Nine posts hold the two frame plates of a model motorcycle exactly 8 mm apart, which makes 27,000 a year. Each plate is 1.5 mm thick and has a 3.05 mm hole on the post's axis. M2 screws come in from both sides and hold servos, tail and battery box as well as the plates. In one post an M2 stud 20 mm long runs right through instead, and carries a post for the body shell at each end. At the tightest place a servo case passes 2.5 mm from the post's axis. One post carries the rear shock on its middle, by an eye with a 3.53 mm bore, and takes up to 74 N across its axis. The post must locate the plates sideways without relying on the screws.

This is a round piece in large numbers, so it is turned from 6061-T6 bar and black anodised. A 3 mm spigot at each end centres the plate with 0.05 mm of play and takes the side load off the screw. It is 1.2 mm long, 0.3 mm short of the plate's outer face, so the screw head always pulls on the plate.

The body between is 8 mm long and 3.5 mm across. That leaves 0.75 mm to the servo case and a shoulder about 0.2 mm wide all round for the plate to sit on. It also fits the shock's eye, whose load bends it with 74 x 8 / 4 / 3.8 mm³ = 39 MPa. One M2 thread runs right through the 10.4 mm length. Screws of different lengths can enter from either end, and the post has no wrong way round.

The model, in build123d:

```python
"""Frame post."""

from build123d import *

EDGE = 0.2  # lead-in on turned ends and bores
GAP = 4
SPIGOT_L = 1.2
POST_SPIGOT = 3
FRAME_POST = [(POST_SPIGOT, SPIGOT_L), (3.5, 2 * GAP), (POST_SPIGOT, SPIGOT_L)], [(2, 2 * (GAP + SPIGOT_L))]


def long(piece):
    return sum(length for _, length in piece[0])


def stepped(steps, inward):
    """(radius, z) along a turned face, with lead-ins at both ends and on steps that stand out by more than 0.25 a side; this post's body has none."""
    line, z = [], 0
    for k, (d, length) in enumerate(steps):
        before, after = (steps[j][0] if 0 <= j < len(steps) else None for j in (k - 1, k + 1))
        low, high = (EDGE * (d > 1 and length >= 1 and (n is None or not inward and d - n > 2.5 * EDGE)) for n in (before, after))
        way = 1 if inward else -1
        line += [(d / 2 + way * low, z)] * bool(low) + [(d / 2, z + low), (d / 2, z + length - high)] + [(d / 2 + way * high, z + length)] * bool(high)
        z += length
    return line


def turned(piece):
    outside, inside = piece
    bore = stepped(inside, True) if inside else [(0, 0), (0, long(piece))]
    with BuildSketch(Plane.XZ) as section:
        Polygon(*dict.fromkeys((round(r, 6), round(z, 6)) for r, z in stepped(outside, False) + bore[::-1]), align=None)
    revolve(section.sketch, Axis.Z)


piece = FRAME_POST

with BuildPart() as part:
    turned(piece)

result = part.part
```
